A benchtop steriliser, built 400 times a year, keeps its water in a tank that is filled by jug from above, takes back water and steam near 100 °C, and must hold at least 5 L below the lip of an overflow pipe 202 mm above the stand it rests on. From the stand's centre, x to the right and y to the back, the floor takes M12 fittings at (-20, 25), (15, 12) and (50, 13) and an M16 fitting at (50, 70), while 8 mm pipes enter 220 mm up in grommets for 14 mm holes, through the front wall at x -49 and the rear wall at x -20. Both pipes carry steam at up to 137 °C, and the rear one ends inside the tank in the chamber's safety valve, which blows off there at 2.8 bar. A cooling coil 72 mm across, or 98 mm with the inlet pipe that rises beside it, goes in from the top, where a rubber seal leads to the cabinet's filler, centred 291 mm up, and a hot insulated vessel stands 86 mm to the left.

The vessel on the left limits the width, so the tank is narrow and deep: 160 × 220 mm and 255 mm high. With 4 mm walls it is 152 × 212 mm inside, and 198 mm of water stands under the overflow's lip. That makes 6.4 L, or about 6.2 once corners, coil and fittings are taken off.

It is a closed box with one opening, which an ordinary mould core could not leave. Rotational moulding makes it in one piece without a seam to leak, and its simple mould suits 400 a year. The process wants generous corners, here 16 mm outside. PP stands water near boiling. The pipes are hotter, and 3 mm of silicone grommet keeps them off the walls. If the safety valve lifts, its steam is still about 130 °C after it has expanded, and PP softens at that heat: the tank must then be looked over, and changed if it has warped, before the steriliser is used again.

The mouth is 100 mm across, and it is routed to size because the seal grips its edge. The coil and its inlet pipe, 98 mm over both, pass with 1 mm to spare all round. The floor holes, 12.5 and 16.5 mm, and the two 14 mm wall holes are drilled afterwards. The wall holes begin 11 mm above the overflow's lip, so the grommets stand clear of the water at rest. A jug can outrun the overflow pipe, whose bore is 8 mm, and 0.35 L poured quickly past the lip reaches them, so they must fit tightly in the holes and on the pipes.

The part in build123d (millimetres):

```python
"""Reservoir."""

from build123d import *

FILLER = (605, 437)
TANK_W, TANK_L, TANK_H, TANK_T, TANK_Z, TANK_MOUTH = 160, 220, 255, 4, 250, 100
TANK_PORTS, FLOAT = [(-20, 25), (15, 12)], (50, 13)  # to the pump, to the drain; the float switch
OVERFLOW = (50, 70)
INLET_Z, EXHAUST_X, RELIEF_X, GROMMET_HOLE = 470, 556, 585, 14  # both hot pipes come in above the water
UP = (Align.CENTER, Align.CENTER, Align.MIN)


def rod(d, a, b):
    way = Vector(b) - Vector(a)
    return Solid.make_cylinder(d / 2, way.length, Plane(a, z_dir=way))


def stack(z, *steps):
    """Round steps (diameter, end) along z; a negative diameter is a hexagon across flats."""
    with BuildPart() as p:
        for d, end in steps:
            with BuildSketch(Plane.XY.offset(z)):
                Circle(d / 2) if d > 0 else RegularPolygon(-d / 2, 6, major_radius=False)
            extrude(amount=end - z)
            z = end
    return p.part


def bores(d, axis, spots, start, end):
    """Holes along one axis, at spots given in the two other coordinates."""
    return [rod(d, (*s[:axis], start, *s[axis:]), (*s[:axis], end, *s[axis:])) for s in spots]


def facing(at, way):
    return Plane(at, z_dir=way).location


def tank_floor_holes(high):
    return bores(12.5, 2, [*TANK_PORTS, FLOAT], 0, high) + bores(16.5, 2, [OVERFLOW], 0, high)


def tank_body(inset):
    with BuildPart() as p:
        with Locations((0, 0, inset)):
            Box(TANK_W - 2 * inset, TANK_L - 2 * inset, TANK_H - 2 * inset, align=UP)
        fillet(p.edges(), 16 - inset)
    return p.part


TANK_INLETS = [facing((x, FILLER[1] + way * TANK_L / 2, INLET_Z), (0, -way, 0)) for x, way in ((EXHAUST_X, -1), (RELIEF_X, 1))]
ON_STAND = Pos(*FILLER, TANK_Z)

with BuildPart() as p:
    add(tank_body(0))
    add([tank_body(TANK_T), *tank_floor_holes(10), stack(TANK_H - 10, (TANK_MOUTH, TANK_H))], mode=Mode.SUBTRACT)
    add([ON_STAND.inverse() * at * stack(0, (GROMMET_HOLE, 10)) for at in TANK_INLETS], mode=Mode.SUBTRACT)

result = p.part
```
